- End stop for the waist of a palletizing robot, one for each direction; 300 a year.
- Used once: in a crash at full speed and load it must absorb 5.3 kJ, then be replaced on site with hand tools.
- It stands on an iron block nearly 60 mm thick. A flat steel bar meets its free end 53 mm from the block. The bar swings on a pivot 105 mm to one side of the buffer's axis: it lands some 5° askew, on the edge nearer the pivot, and after 31 mm of crushing it leans some 12° the other way.
- The block's face has 1.5° of draft, which tips the buffer up. At the free end the bar reaches 22.6 mm above the buffer's axis and 53.4 below.
- Force on the bar should stay under 200 kN.
- It stands in the open, in dust and splashes, from 0 to 45 °C.

Rubber or a spring would give most of the energy back, and 5.3 kJ needs a lot of either. Metal that crushes keeps it. A solid steel slug would be too hard: at 48 across it yields at over 400 kN.

So it is a tube, 48 across with a 4 wall. The bar's edge covers all of it but the top 1.4 mm, which is under 3% of the section. Its section is 553 mm², and mild steel at about 300 MPa flow stress starts to fold at some 170 kN. If it holds that force, the energy is used up in 5.3 / 170 = 31 mm; a crash test has to show it. The bore is 48 deep over a 5 mm floor, which leaves 17 for the folded wall on the axis. As the bar swings, the side away from its pivot is crushed 5 mm further and keeps only 12. Four folded layers of the wall need 16, so that side may go solid and drive the force past 200 kN: the crash test must be made with the bar on its pivot, and measure the force.

S235 is ductile enough to fold without cracking. Each one is turned from bar in one piece with an M12 stud, so a wrecked buffer unscrews and a new one goes in. A groove under the head lets it seat flat.

The part in build123d (millimetres):

```python
"""Buffer."""

import math
from build123d import *

LEAD_IN = 0.5
WAIST_BUFFER = (48, 53)
BUFFER_WALL, BUFFER_FLOOR, BUFFER_STUD, STUD_RELIEF = 4, 5, (12, 16), (9.5, 3)  # of the tube; thread and length; across, wide
CUT = Mode.SUBTRACT


def round_face(across, at=(0, 0)):
    return Face(Wire.make_circle(across / 2, Plane((*at, 0))))


def prism(face, start, end, along=Axis.Z, edge=0, taper=0):
    """A face drawn out from start to end. Along Y it is drawn as (x, z), along X as (y, z). edge rounds the end; taper is draft."""
    plane, way = (Plane.XY, 1) if along == Axis.Z else (Plane.XZ, -1) if along == Axis.Y else (Plane.YZ, 1)
    sketch = face.moved(plane.offset(way * start).location)
    heading = along.direction * math.copysign(1, end - start)
    with BuildPart() as solid:
        extrude(sketch, abs(end - start), dir=heading)
        if taper:
            draft(solid.faces().sort_by(along)[1:-1], Plane(sketch.center(), z_dir=heading), taper)
        if edge:
            fillet(solid.faces().sort_by(along)[-(end > start)].edges(), edge)
    return solid.part


def disc(across, start, end, at=(0, 0), along=Axis.Z):
    return prism(round_face(across, at), start, end, along)


def turned(*profile):
    """A solid of revolution about Z from corners (diameter, z); a third number is the corner's chamfer."""
    corners = [Vector(p[0] / 2, 0, p[1]) for p in profile]
    points = []
    for k, (corner, given) in enumerate(zip(corners, profile)):
        beside = (corners[k - 1], corners[(k + 1) % len(corners)])
        points += [corner + (p - corner).normalized() * given[2] for p in beside] if len(given) > 2 else [corner]
    with BuildPart() as solid:
        revolve(Face(Wire.make_polygon(points)), Axis.Z)
    return solid.part


def ring(bore, across, start, end):
    return turned((bore, start), (across, start), (across, end), (bore, end))


def buffer(across, long, wall=0):
    """A slug, or a tube with that wall, on a stud; z = 0 is its seat."""
    stud, stud_long = BUFFER_STUD
    with BuildPart() as body:
        add(turned((0, -stud_long), (stud, -stud_long, 1.2), (stud, 0), (across, 0), (across, long, LEAD_IN), (0, long)))
        add(ring(STUD_RELIEF[0], stud + 1, -STUD_RELIEF[1], 0), mode=CUT)
        if wall:
            add(disc(across - 2 * wall, BUFFER_FLOOR, long), mode=CUT)
    return body.part


result = buffer(*WAIST_BUFFER, BUFFER_WALL)
```
